- Ties a moving stage to one run of its toothed belt. Datum: x along the belt, y from the middle of the belt loop, z up from the fixed plate below.
- The stage's underside is at z 16, with counterbored holes for M3 screws at x = ±10, y 2.5. They enter the part by 5.5 mm.
- The belt run lies at y 5.7 to 7.05, z 2.5 to 8.5. The returning run lies at y -5.7 and must pass freely.
- A flat jaw closes on the belt from outside, held by M3 screws at x = ±4, z 12.5.
- The motor, 180 N mm on a pulley of 6.37 mm radius, pulls the belt with 28 N.
- At the end of travel a pulley stands 19 mm from the part's middle.
- Two in each instrument, 400 a year.

The belt has to be pinched without being cut, and its clamp has to fit inside the loop.

I mill the block from 6061 aluminium, 28 mm long, which leaves 5 mm to the pulley. It reaches back to y -2, 3.7 mm short of the returning run, and its foot clears the fixed plate by 1.5 mm.

The outer face is stepped. Behind the belt it lies at y 5.7; above the belt it comes forward to 6.8, where the jaw seats. The gap for the belt is therefore 1.1 mm, and the 1.35 mm belt is squeezed by 0.25 mm when the jaw is tight. The step sets the squeeze, not the fitter's hand.

The belt pulls 10.5 mm below the stage, so it tips the block with 28 x 10.5 = 294 N mm. Over screws 20 mm apart that is 15 N, little for M3. The jaw's threads lie between these two and do not meet them.

The part in build123d (millimetres):

```python
"""Belt block."""

from build123d import *

UP = (0, 0, 1)
RIGHT = (1, 0, 0)
BACK = (0, 1, 0)
SIDES, CUT = (-1, 1), Mode.SUBTRACT
PITCH = {2: 0.4, 3: 0.5, 4: 0.7, 5: 0.8, 8: 1}


def grid(x, y, dx, dy):
    """The points dx and dy to each side of (x, y)."""
    return sorted({(x + i * dx, y + j * dy) for i in SIDES for j in SIDES})


JAW_Y = 6.8
RAIL_H = 16


def spots(points, level, way=UP):
    """Places on a face that looks along way, from their two other coordinates."""
    k = [abs(v) for v in way].index(1)
    return [Plane((*p[:k], level, *p[k:]), x_dir=BACK if k == 0 else RIGHT, z_dir=way).location for p in points]


def outline(points):
    """A face through corners (x, y) or (x, y, radius)."""
    with BuildSketch(mode=Mode.PRIVATE) as sketch:
        turn = sum(a[0] * b[1] - a[1] * b[0] for a, b in zip(points, points[1:] + points[:1]))
        Polygon(*[p[:2] for p in (points if turn > 0 else points[::-1])], align=None)
        for x, y, radius in (p for p in points if len(p) == 3):
            fillet(sketch.vertices().sort_by_distance((x, y, 0))[0], radius)
    return sketch.face()


def prism(face, low, high, axis="Z", mode=Mode.ADD):
    """Extrudes a face or a list of corners between two levels of an axis."""
    face = outline(face) if isinstance(face, list) else face
    plane, way = {"X": (Plane.YZ.offset(low), RIGHT), "Y": (Plane.XZ.offset(-low), BACK), "Z": (Plane.XY.offset(low), UP)}[axis]
    extrude(plane * face, high - low, dir=way, mode=mode)


def rounds(places, d, depth, mode=Mode.ADD):
    """Cylinders that reach from each place into its face."""
    with Locations(*places):
        Cylinder(d / 2, depth, align=(Align.CENTER, Align.CENTER, Align.MAX), mode=mode)


def holes(places, d, depth):
    rounds(places, d, depth, CUT)


def taps(places, size, depth):
    """Blind threads, drilled three pitches deeper."""
    holes(places, size, depth)
    holes(places, size - PITCH[size], depth + 3 * PITCH[size])


with BuildPart() as clamp:
    prism([(-2, 1.5), (5.7, 1.5), (5.7, 9), (JAW_Y, 9), (JAW_Y, RAIL_H), (-2, RAIL_H)], -14, 14, "X")
    taps(spots(grid(0, 2.5, 10, 0), RAIL_H), 3, 7)
    holes(spots(grid(0, 12.5, 4, 0), JAW_Y, BACK), 3, 9)

result = clamp.part
```
